The sliding front bumper of a robot vacuum has to be kept on its chassis. This part travels with the bumper, under the chassis floor. Datum: the robot's vertical axis and the floor, in mm.

- The bumper has six lugs with undersides at 19.7 and 1.7 pilot holes, at radius 164.8 and 28, 80 and 157 to each side, in the front half.
- The chassis floor lies from 20 to 23 high, with an edge radius of 165 about a point 2 behind the axis. The bumper must not lift off it.
- The bumper slides 4 to the rear. Two springs push it forward with 1.6 N, and this part must stop it there.
- For that, the floor's edge has a notch on each side, from 16 to 3.6 ahead of the axis and open outward from 162.3.
- The bumper's wall has an inside radius of 168.
- A bottom cover of radius 161, centred 6 behind the axis, must stay clear at full travel.
- 60,000 a year.

A flat half ring does both jobs. It is 1.8 thick and screwed to the six lugs through 2.5 holes. Its inner edge has a radius of 162.5 about the floor's own centre, so it reaches 2.5 under the floor's edge and keeps the bumper from lifting.

At the front the ring is 7 wide. With the bumper pushed right back it still clears the bottom cover by about 1.5. Its outer radius of 167.6 stays within the 168 of the bumper's wall.

Near each end a block, 8 long, stands up through the floor's thickness into the notch. Its front face meets the notch's end 16 ahead of the axis, which is the forward stop. Behind it 4.4 are free, more than the travel, so a knock to the rear never lands on these blocks.

PC-ABS stands the repeated small knocks. A moulding gives strip, holes and blocks in one shot, gated in the middle so that both arms fill alike.

The part in CadQuery (millimetres):

```python
"""Retaining strip."""

import math
import cadquery as cq

SIDES = (-1, 1)  # left, right


def both(*points):
    """Each point of the right side, and its twin on the left."""
    return [(x, side * y) for x, y in points for side in SIDES]


PLAY = 0.3
SMALL_CLEAR = 2.5
R = 170
PLATE_Z = (20, 23)
PLATE_X = 2
BUMPER_SPRING_Y, MIDDLE_LUG_Y, END_LUG_Y = 28, 80, 157
LUGS = both(*[(-math.sqrt(164.8**2 - y**2), y) for y in (BUMPER_SPRING_Y, MIDDLE_LUG_Y, END_LUG_Y)])
LUG_Z = (PLATE_Z[0] - PLAY, 27)
STRIP_T = 1.8
STRIP_R = (162.5, 167.6)
GUIDE_X, GUIDE_Y = (-16, -8), 162.6  # blocks of the retaining strip

z = (LUG_Z[0] - STRIP_T, LUG_Z[0])
strip = (
    cq.Workplane("XY", origin=(0, 0, z[0]))
    .circle(STRIP_R[1])
    .moveTo(PLATE_X, 0)
    .circle(STRIP_R[0])
    .pushPoints(LUGS)
    .circle(SMALL_CLEAR / 2)
    .extrude(STRIP_T)
)
front = cq.Workplane("XY").box(2 * R, 3 * R, 2 * PLATE_Z[1], centered=(False, True, False))
guides = (
    cq.Workplane("XY", origin=(0, 0, z[1]))
    .pushPoints(both((sum(GUIDE_X) / 2, GUIDE_Y + 3 / 2)))
    .rect(GUIDE_X[1] - GUIDE_X[0], 3)
    .extrude(PLATE_Z[1] - z[1])
)

result = strip.cut(front).union(guides)
```
